- Joins a robot's fixed base to the gear unit on which the whole arm swings.
- Datum: the swing axis; z = 0 is the base's top.
- Below: the base has a recess 256 mm across and 5 mm deep.
- Above: the gear unit's output is a disc 256 mm across, whose face must stand at z = 95. An O-ring in that face, 200 mm inside and 3 mm thick, seals on this part.
- 33 screws M12 × 140 come up through the base and pass this part into the gear unit. They lie on a 228 mm circle at 10° steps, with 0°, 120° and 240° left free.
- A 12 mm pin at 0° on the same circle sets the angle at each face.
- A 35 mm cable bundle runs up the axis.
- The turning frame begins at z = 103; a stop pin sweeps outside a radius of 208 mm.
- A gauge with two 6 mm pins marks the axis's zero from the side: one pin goes into the frame at 270° and z = 125, the other into this part, straight below.
- Load: 26 kN m of tilt, 12 kN m of torque.
- 300 needed each year.

Tilt loads the worst screw with 2 × 26,000 / (33 × 0.114) = 13.8 kN, well below an M12's preload. So the part has to be a stiff, solid column under the screws.

I sand-cast it in ductile iron. The wall runs from a bore of about 195 mm to an outside of about 320, and 16 ribs reach a radius of 182 mm at the top, inside the stop pin's path. One rib carries the gauge hole.

The lower spigot is 255.8 mm across and seats on the floor of the base's recess. The body above it ends 4 mm clear of the base's top, so only one face bears. The upper recess is 256 mm across and 5 mm deep; its rim ends at z = 100, 3 mm under the frame.

A 16 mm web crosses the bore at half height. It has a 96 mm opening for the cables and four 9 mm drains. Only the spigot, recess and holes are machined.

The model, in FreeCAD:

```python
"""Pedestal."""

import math
import FreeCAD as App
import Part
from FreeCAD import Vector

EASY = 0.1
CENTRE = ((0, 0),)
UPRIGHT = App.Placement()


def holes(spots, d, mouth, end, lead=0, place=UPRIGHT):
    return place, spots, d, mouth, end, lead


def gauge_hole(at, out):
    """Reamed, one on each side of every joint: the two pins of a mastering gauge go into them at the axis's zero only"""
    return holes(CENTRE, 6, 1.5, -7, place=App.Placement(Vector(*at), App.Rotation(Vector(0, 0, 1), Vector(*out))))


def polar(r, angle):
    return r * math.cos(math.radians(angle)), r * math.sin(math.radians(angle))


def circle(r, count, first=0):
    return tuple(polar(r, first + 360 * k / count) for k in range(count))


MAIN_CARRIER = tuple(p for k, p in enumerate(circle(114, 36)) if k % 12)  # 33 x M12
MAIN_DOWEL = circle(114, 3)[:1]
PEDESTAL_H, PEDESTAL_RIBS = 100, 16
PEDESTAL_RIB = ((145, 0, 19), (169, 0, 13))
PEDESTAL_HOLES = dict(
    register=holes(CENTRE, 256, PEDESTAL_H, PEDESTAL_H - 5, lead=1),
    bolts=holes(MAIN_CARRIER, 13.5, PEDESTAL_H - 5, -5),
    upper_dowel=holes(MAIN_DOWEL, 12, PEDESTAL_H - 5, PEDESTAL_H - 20),
    lower_dowel=holes(MAIN_DOWEL, 12, -5, 10),
    drains=holes(circle(72, 4, 45), 9, 58, 40),
    gauge=gauge_hole((0, -180.5, 80), (0, -1, 0)))


def belt(discs, z, less=0):
    """The outline round corner circles (x, y, r), anticlockwise, at the height z. less sets it in."""
    discs = [(Vector(x, y, z), r - less) for x, y, r in discs]
    pairs = list(zip(discs, discs[1:] + discs[:1]))
    normals = [math.atan2((b - a).y, (b - a).x) - math.acos((ra - rb) / (b - a).Length) for (a, ra), (b, rb) in pairs]

    def on(c, r, angle):
        return c + Vector(r * math.cos(angle), r * math.sin(angle), 0)

    edges = []
    for k, ((a, ra), (b, rb)) in enumerate(pairs):
        turn = (normals[k] - normals[k - 1]) % math.tau
        edges.append(Part.Arc(on(a, ra, normals[k - 1]), on(a, ra, normals[k] - turn / 2), on(a, ra, normals[k])).toShape())
        edges.append(Part.LineSegment(on(a, ra, normals[k]), on(b, rb, normals[k])).toShape())
    return Part.Wire(edges)


def pad(discs, foot, top, edge, draft):
    """A drafted boss on a belt outline, from the height foot to top, with its top edge rounded."""
    less = abs(top - foot) * math.tan(math.radians(draft))
    boss = Part.makeLoft([belt(discs, foot), belt(discs, top, less)], True, True)
    return boss.makeFillet(edge, [e for e in boss.Edges if abs(e.CenterOfMass.z - top) < 0.01])


def spun(profile):
    """A solid of revolution about z, from a closed profile of (radius, z)."""
    points = [Vector(r, 0, z) for r, z in profile]
    face = Part.Face(Part.makePolygon(points + points[:1]))
    return face.revolve(Vector(0, 0, 0), Vector(0, 0, 1), 360)


def drill(piece, *groups):
    """Cuts groups of holes into the piece."""
    for place, spots, d, mouth, end, lead in groups:
        way = math.copysign(1, end - mouth)
        wall = [(d / 2 + lead, mouth), (d / 2, mouth + way * lead)] if lead else [(d / 2, mouth)]
        tool = spun([(0, mouth), *wall, (d / 2, end), (0, end)])
        piece = piece.cut([tool.translated(Vector(x, y, 0)).transformed(place.toMatrix()) for x, y in spots])
    return piece


def pedestal_body():
    slope = math.tan(math.radians(2))

    def wall(z):
        return 163 - (PEDESTAL_H - z) * slope

    body = Part.makeCone(wall(4), 163, PEDESTAL_H - 4, Vector(0, 0, 4))
    body = body.rotated(Vector(0, 0, 0), Vector(0, 0, 1), 77)  # the seam lies between two ribs
    body = body.makeFillet(4, [e for e in body.Edges if abs(e.CenterOfMass.z - 4) < 0.01])

    rib = pad(PEDESTAL_RIB, PEDESTAL_H, 14, 4, draft=4)
    ribs = [rib.rotated(Vector(0, 0, 0), Vector(0, 0, 1), 360 * k / PEDESTAL_RIBS) for k in range(PEDESTAL_RIBS)]
    body = body.multiFuse(ribs).removeSplitter()

    # the edges where the ribs meet the conical wall
    roots = [e for e in body.Edges
             if e.CenterOfMass.z < PEDESTAL_H - 0.1
             and all(v.Z > 13 and abs(math.hypot(v.X, v.Y) - wall(v.Z)) < 0.01 for v in e.Vertexes)]
    body = body.makeFillet(6, roots)

    spigot = Part.makeCylinder(128 - EASY, 10, Vector(0, 0, -5))
    spigot = spigot.makeChamfer(1, [e for e in spigot.Edges if abs(e.CenterOfMass.z + 5) < 0.01])
    return body.fuse(spigot).removeSplitter()


def pedestal_room():
    return spun([(0, -15), (98, -15), (96, 35), (90, 41), (52, 41), (48, 45), (48, 53), (52, 57), (90, 57), (96, 63), (98, 110), (0, 110)])


pedestal = pedestal_body().cut(pedestal_room())
pedestal = drill(pedestal, *PEDESTAL_HOLES.values())

result = pedestal
Part.show(result)
```
